The sloped control panel of a laboratory stirrer needs a printed face that hides the tinted sealing film beneath it, except over the speed display.

- Recess: 117 x 42.5 mm at its mouth and 0.8 mm deep. Corner radii are 22 mm below and 1.3 mm above. The walls lean inward, so the floor is 0.5 mm smaller on every side.
- Sealing film: 0.4 mm thick, on the recess floor. It is cut to your outline and knob hole, but stays unbroken over the display.
- Positions are from the middle of the recess's lower edge, x to the right and y up the slope.
- Display opening in the housing: 40.5 x 15 mm, corners 0.5 mm, centred at (28.5, 32).
- Knob axis: (33.5, 12.5). A conical dam rises there, 13.9 mm across at the floor. The knob's skirt is 24.5 mm across.
- Wiped with detergent or 70% ethanol, at 5 to 40 °C. The outer edge must not catch the cloth.
- 8,000 a year.

This face carries print and takes wiping, but no load, and the film beneath does the sealing. A thin adhesive-backed sheet is therefore enough. I choose polyester, which withstands detergent and ethanol. It is flat and soft to cut, so a steel-rule die suits 8,000 a year.

The sealing film leaves 0.4 mm of the recess's depth. At 0.25 mm thick, the overlay lies 0.15 mm below the panel's face, so a cloth passes over its outer edge. The window's edge still stands 0.25 mm above the film.

The outline is 0.8 mm inside the recess's mouth all round, or 115.4 x 40.9 mm. The sealing film shares it and lies on the smaller floor, where 0.3 mm remains on each side for placing the laminate.

The knob hole is 15 mm across. It clears the foot of the dam by about 0.5 mm all round, and the knob's skirt hides its edge.

The window is cut right through and matches the housing's opening, so only the tinted film covers the digits. The strip above it is just 2.2 mm wide, but the film backs it once they are laminated.

The part in build123d (millimetres):

```python
"""Overlay. The origin is on its underside, 7 mm down the slope from the middle of the recess's lower edge."""

from build123d import *

RECESS_W = 117
RECESS_LOW = 7
RECESS_HIGH = 49.5
RECESS_R, RECESS_TOP_R = 22, 1.3
OVERLAY_T, OVERLAY_PLAY = 0.25, 0.8
WINDOW_AT, WINDOW, WINDOW_R = (28.5, 39), (40.5, 15), 0.5
OVERLAY_HOLE = 15
KNOB_AT = (33.5, 19.5)


def recess(inset):
    with BuildSketch() as outline:
        with Locations((0, (RECESS_LOW + RECESS_HIGH) / 2)):
            Rectangle(RECESS_W - 2 * inset, RECESS_HIGH - RECESS_LOW - 2 * inset)
        fillet(outline.vertices().group_by(Axis.Y)[0], RECESS_R - inset)
        fillet(outline.vertices().group_by(Axis.Y)[-1], RECESS_TOP_R - inset)
    return outline.sketch


def film_outline():
    with BuildSketch() as outline:
        add(recess(OVERLAY_PLAY))
        with Locations(KNOB_AT):
            Circle(OVERLAY_HOLE / 2, mode=Mode.SUBTRACT)
    return outline.sketch


with BuildPart() as overlay:
    with BuildSketch():
        add(film_outline())
        with Locations(WINDOW_AT):
            RectangleRounded(*WINDOW, WINDOW_R, mode=Mode.SUBTRACT)
    extrude(amount=OVERLAY_T)

result = overlay.part
```
